Four of these hold a robot arm's mounting plate above a vehicle's chassis, with batteries and electronics between them.

- Chassis plate: 10 mm steel, top at 0, holes for M8 from below.
- Mounting plate: 15 mm steel, underside at 129 mm, countersunk for M8 from above, flush on top.
- Positions: 72 mm fore and aft of the arm's axis, and 120 mm to each side.
- Worst load: a brake stops the arm with 242 N m. Tilting lengthwise, this puts 840 N of push or pull on each post. Twisting, it puts 430 N sideways on each.
- The plates must stay parallel without adjustment.
- Indoors, occasional damp. 480 a year.

Twisting is the case that matters. With both ends held flat, 430 N sideways bends a 129 mm post with 430 × 0.129 / 2 = 28 N m at each end. The steel hardly notices: 30 mm round bar sees about 11 MPa. What needs the diameter is the joint, because a wide end face keeps a single M8 screw from being levered open.

So it is a plain length of 30 mm S235, faced to 129 mm in the lathe. All four have the same length, and that alone keeps the plates parallel. Each end has an M8 thread for 15 mm of screw, drilled a little deeper for the tap's run-out. The ends are alike, so a post can't go in upside down. A 1 mm chamfer takes off the edge, and zinc covers the damp.

The part in build123d (millimetres):

```python
"""Post."""

from build123d import *

PITCH = {2.5: 0.45, 3: 0.5, 4: 0.7, 5: 0.8, 6: 1, 8: 1.25, 10: 1.5}
DECK = 175
PLATE_Z = 18
PLATE_T = 10
FLOOR = PLATE_Z + PLATE_T
POST_D = 30
POST_THREAD = 15
TOP_T = 15
DISC_T = 3


def broken(points):
    """A turned outline of (diameter, z) corners; a third number breaks that corner with a chamfer."""
    out = []
    for k, p in enumerate(points):
        here = Vector(p[0] / 2, p[1])
        if len(p) == 2:
            out.append((p[0], p[1]))
            continue
        for q in (points[k - 1], points[(k + 1) % len(points)]):
            cut = here + (Vector(q[0] / 2, q[1]) - here).normalized() * p[2]
            out.append((round(2 * cut.X, 4), round(cut.Y, 4)))
    return out


def section(points, plane=Plane.XZ):
    """The half section of a turned piece, for revolve."""
    with BuildSketch(plane, mode=Mode.PRIVATE) as sketch:
        Polygon(*[(d / 2, z) for d, z in broken(points)], align=None)
    return sketch.sketch


def turned(points, plane=Plane.XZ, axis=Axis.Z):
    with BuildPart(mode=Mode.PRIVATE) as part:
        revolve(section(points, plane), axis)
    return part.part


def tap_depths(size, length):
    """Depth of the thread and of the drilled hole for a screw that goes in by length."""
    return length + 1.5 * PITCH[size], length + 3.5 * PITCH[size]


def blind_thread(size, length):
    """A tapped hole from z = 0 downward, with the drill's run-out."""
    thread, drilled = tap_depths(size, length)
    core = round(size - PITCH[size], 2 if size < 3 else 1)
    return turned([(0, 0), (size, 0), (size, -thread), (core, -thread), (core, -drilled), (0, -drilled - 0.3 * core)])


TOP_Z = DECK - DISC_T - TOP_T
POST = [(0, 0), (POST_D, 0, 1), (POST_D, TOP_Z - FLOOR, 1), (0, TOP_Z - FLOOR)]

with BuildPart() as part:
    revolve(section(POST), Axis.Z)
    with Locations(Pos(0, 0, TOP_Z - FLOOR), Rot(180, 0, 0)):
        add(blind_thread(8, POST_THREAD), mode=Mode.SUBTRACT)

result = part.part
```
